Where welding wire enters a feeder's rolls, this block holds its guide tube and anchors the spring that presses the rolls together. Datum: the point where the rolls grip; x back along the wire, z up.

- It is fixed to a flat plate at y = 12, by M5 screws from behind at (26, −9) and (38, −9) in x, z.
- Guide: a tapered nose from x = 9, 8.04 mm diameter from x = 16 to a shoulder at x = 40, then a 6 mm spigot. It is live at welding voltage.
- Spring anchor: an M5 swing bolt with a 12 x 6 mm eye on a 5 mm pin at x 34, y 4.5, z 13. It pulls up with 190 N at most, and swings back 80° and rests there, with a 7 mm sleeve round it.
- The bolt must stay dead.
- Room: x from 16 to 48, z up to 22.
- 30 a year.

Guide and spring anchor sit millimetres apart and must be insulated from each other, so I make the block itself the insulator. Phenolic laminate mills well, takes threads and holds a pressed pin. The block is 24 x 20 x 35 mm.

The guide presses into an 8 mm bore, 20 mm deep, which ends in a step at x = 40; a 6.2 mm hole lets its spigot through. Two M5 threads, 14 mm deep, face the plate.

A slot 7.3 mm wide is cut from above for the bolt. Its pocket for the eye stops 2.5 mm above the guide's bore, which is the insulation that matters. Behind the pocket the slot's floor is higher, and its edge catches the sleeve at 80°, so the block is also the rest for the open bolt.

The pin's hole is reamed to 4.97 mm. The thinner wall, 3.85 mm, takes about 112 N, or 6 MPa.

The model, in build123d:

```python
"""Inlet block."""

import math
from build123d import *

X = Vector(1, 0, 0)
Y = Vector(0, 1, 0)
LOW = (Align.CENTER, Align.CENTER, Align.MIN)
PITCH = {2.5: 0.45, 3: 0.5, 4: 0.7, 5: 0.8, 6: 1, 8: 1.25, 10: 1.5, 12: 1.75}
LEAD_IN = 0.6  # chamfer at the mouth of a seat


def sin(a):
    return math.sin(math.radians(a))


def cos(a):
    return math.cos(math.radians(a))


FEED_PLATE_Y = 12
SWING_AT = (34, 4.5, 13)
SWING_EYE = (12, 6)
SWING_OPEN = 80
SHOE_SLEEVE = 7
FORK_SLOT = 7.3
INLET_X, INLET_TOP, INLET_SCREWS = (20, 44), 20, [(26, -9), (38, -9)]
GUIDE_NOSE = 9
GUIDE_L = 42
GUIDE_SPIGOT = 11


def aim(point, way, x=None):
    """A place whose z axis points the given way."""
    way = Vector(way)
    return Plane(Vector(point), x_dir=Vector(x) if x else (X if abs(way.X) < 0.7 else Y).cross(way).cross(-way), z_dir=way).location


def slab(x, y, z, mode=Mode.ADD):
    """A block between two values on each axis."""
    with Locations((min(x), min(y), min(z))):
        Box(abs(x[1] - x[0]), abs(y[1] - y[0]), abs(z[1] - z[0]), align=Align.MIN, mode=mode)


def rods(d, points, along, length, mode=Mode.ADD):
    with Locations(*[aim(p, along) for p in points]):
        Cylinder(d / 2, length, align=LOW, mode=mode)


def holes(d, points, along, depth):
    rods(d, points, along, depth, Mode.SUBTRACT)


def blind_taps(d, points, along, depth):
    """Threads to a depth, with the core hole three pitches deeper."""
    holes(d, points, along, depth)
    holes(round(d - PITCH[d], 1), points, along, depth + 3 * PITCH[d])


def fit_bores(d, points, along, depth):
    """Bores that take a bearing, bush or shaft, each with its lead-in."""
    holes(d, points, along, depth)
    with Locations(*[aim(p, along) for p in points]):
        Cone(d / 2 + LEAD_IN, d / 2, LEAD_IN, align=LOW, mode=Mode.SUBTRACT)


def slots(width, ends, plane, depth):
    """Slots between pairs of centres in the plane."""
    with BuildSketch(plane) as face:
        for a, b in ends:
            SlotCenterPoint((Vector(a) + Vector(b)) / 2, b, width)
    extrude(face.sketch, depth, dir=plane.z_dir, mode=Mode.SUBTRACT)


def level(z):
    return Plane.XY.offset(z)


def on_side(y, points):
    return [(x, y, z) for x, z, *_ in points]


GUIDE_SHOULDER = GUIDE_NOSE + GUIDE_L - GUIDE_SPIGOT

(x, y, z), eye = SWING_AT, SWING_EYE[0] / 2
edge = eye + 2  # of the eye's pocket; the open tensioner lies on it
floor = z - (SHOE_SLEEVE / 2 - edge * cos(SWING_OPEN)) / sin(SWING_OPEN)
with BuildPart() as block:
    slab(INLET_X, (-8, FEED_PLATE_Y), (-15, INLET_TOP))
    holes(6.2, [(INLET_X[0], 0, 0)], X, INLET_X[1] - INLET_X[0])
    fit_bores(8, [(INLET_X[0], 0, 0)], X, GUIDE_SHOULDER - INLET_X[0])
    slots(FORK_SLOT, [((x - eye, y), (INLET_X[1] + eye, y))], level(floor), INLET_TOP)
    slots(FORK_SLOT, [((x - eye, y), (x + edge - FORK_SLOT / 2, y))], level(z - eye - 0.5), INLET_TOP)
    holes(4.97, [(x, -8, z)], Y, FEED_PLATE_Y + 8)
    blind_taps(5, on_side(FEED_PLATE_Y, INLET_SCREWS), -Y, 14)

result = block.part
```
